Two lengths of busbar trunking, 92 x 27.5 mm outside, slide into this part from opposite ends with under 0.5 mm of play in depth, and it carries a 250 N pull and the earth current between them, to IP55 and IK08. Measured from the joint's middle and the trunking's axis, its front holds four captive M5 screws, 9.2 mm high (undone 13.6), in 6.8 mm holes at ±80 and ±35 mm, which draw the lengths' front faces, 13.75 mm forward, against it, and four 4 mm pegs at ±51 and ±25 mm, which hold a contact block inside. A frame snaps over each end with 3 x 12 mm barbs in top and bottom, hooked 89.5 mm out and centred 2 mm forward, and presses a sponge seal on the rim; the whole joint must stay within 115 mm high and 55 mm deep, at 5,000 a year.

One closed steel tube can carry both the pull and the earth current. It is 0.8 mm galvanised DX51D from a progressive die, pierced and beaded flat, then folded and laser welded along the back. Paint is kept off the earth seats. The pull bears on two screw holes at 250 / (2 x 6.8 x 0.8) = 23 MPa.

The inside of the face lies directly on the lengths' fronts, so the screws clamp metal to metal. A rail on each side stands 5.45 mm forward of the face, so the 9.2 mm screws, once tight, project only 3.75 mm beyond the rails.

Two beads in the back, 1.55 mm high, cut the play in depth from 1.95 to 0.4 mm. They end about 5.5 mm short of each rim, which leaves a plain edge for the seal. The barb slots are 3.5 x 13 mm, with 2.5 mm of steel outside them to take the hook.

CAD program (CadQuery, mm):

```python
"""Sleeve. A folded tube, welded along the back."""

import cadquery as cq

DEPTH = 27.5
FRONT, BACK = -DEPTH / 2, DEPTH / 2
SIDES = (1, -1)


def pair(x, z):
    return [(x, side * z) for side in SIDES]


def corners(x, z):
    return pair(x, z) + pair(-x, z)


JOINT_X = 127
LOCK_X, LOCK_Z = 47, 35  # the sleeve's screws
RETAINER_HOLE = 6.8
SLEEVE_L, SLEEVE_H, SLEEVE_T, SLEEVE_BACK = 184, 99, 0.8, 16.5
RAIL_FRONT, RAIL_R, RECESS_H = -20, 6, 82
FACE_IN, SLIDE = FRONT, 0.4  # a length slides in with this play, then the screws draw its front onto the face
FACE = FACE_IN - SLEEVE_T
GUIDE_L, GUIDE_W, GUIDE_Z = 170, 3, 37  # two beads in the back carry the lengths' backs
GUIDE_H = SLEEVE_BACK - SLEEVE_T - BACK - SLIDE
FRAME_X = 86
BARB_X = 0.5
BARB_L = 3
BARB_W = 12
BARB_Y = -2
PEG_X = 51
PEG_Z = 25
PEG_D = 4
PEG_HOLE, BARB_SLOT = PEG_D + 0.5, (BARB_L + 0.5, BARB_W + 1)
SLEEVE_HOLES = [(corners(JOINT_X - LOCK_X, LOCK_Z), RETAINER_HOLE), (corners(PEG_X, PEG_Z), PEG_HOLE)]
SLOT_X = FRAME_X + BARB_X + BARB_L - BARB_SLOT[0] / 2  # the seal keeps each barb against its slot's outer edge


def sleeve_body(grow=0):
    """The sleeve's outline over its length, two round rails beside a sunk face, made larger by grow."""
    front, floor = RAIL_FRONT - grow, FACE - grow
    recess_h = RECESS_H - 2 * grow
    body = (
        cq.Workplane("XY")
        .box(SLEEVE_L, SLEEVE_BACK - RAIL_FRONT + 2 * grow, SLEEVE_H + 2 * grow)
        .translate((0, (SLEEVE_BACK + RAIL_FRONT) / 2, 0))
        .edges("|X")
        .fillet(RAIL_R + grow)
    )
    recess = cq.Workplane("XY").box(SLEEVE_L, DEPTH, recess_h).translate((0, floor - DEPTH / 2, 0))
    body = body.cut(recess)
    for y, radius in ((front, min(2 * SLEEVE_T + grow, 2)), (floor, max(SLEEVE_T - grow, 0.5))):
        body = (
            body.edges("|X")
            .filter(lambda e: abs(e.Center().y - y) < 0.01 and abs(abs(e.Center().z) - recess_h / 2) < 0.01)
            .fillet(radius)
        )
    return body


sleeve = sleeve_body().cut(sleeve_body(-SLEEVE_T))

bead_outline = (
    cq.Sketch()
    .rect(GUIDE_L + 2 * GUIDE_H, GUIDE_W + 2 * GUIDE_H)
    .vertices()
    .fillet(1 + GUIDE_H)
)
bead = (
    cq.Workplane("XZ", origin=(0, SLEEVE_BACK, 0))
    .placeSketch(bead_outline)
    .extrude(GUIDE_H, taper=45)
)
for x, z in pair(0, GUIDE_Z):
    sleeve = sleeve.union(bead.translate((x, -SLEEVE_T, z))).cut(bead.translate((x, 0, z)))

for places, diameter in SLEEVE_HOLES:
    holes = (
        cq.Workplane("XZ", origin=(0, FACE_IN, 0))
        .pushPoints(places)
        .circle(diameter / 2)
        .extrude(SLEEVE_T)
    )
    sleeve = sleeve.cut(holes)

barb_slots = (
    cq.Workplane("XY")
    .pushPoints([(side * SLOT_X, BARB_Y) for side in SIDES])
    .box(*BARB_SLOT, SLEEVE_H)
)
sleeve = sleeve.cut(barb_slots)

result = sleeve
```
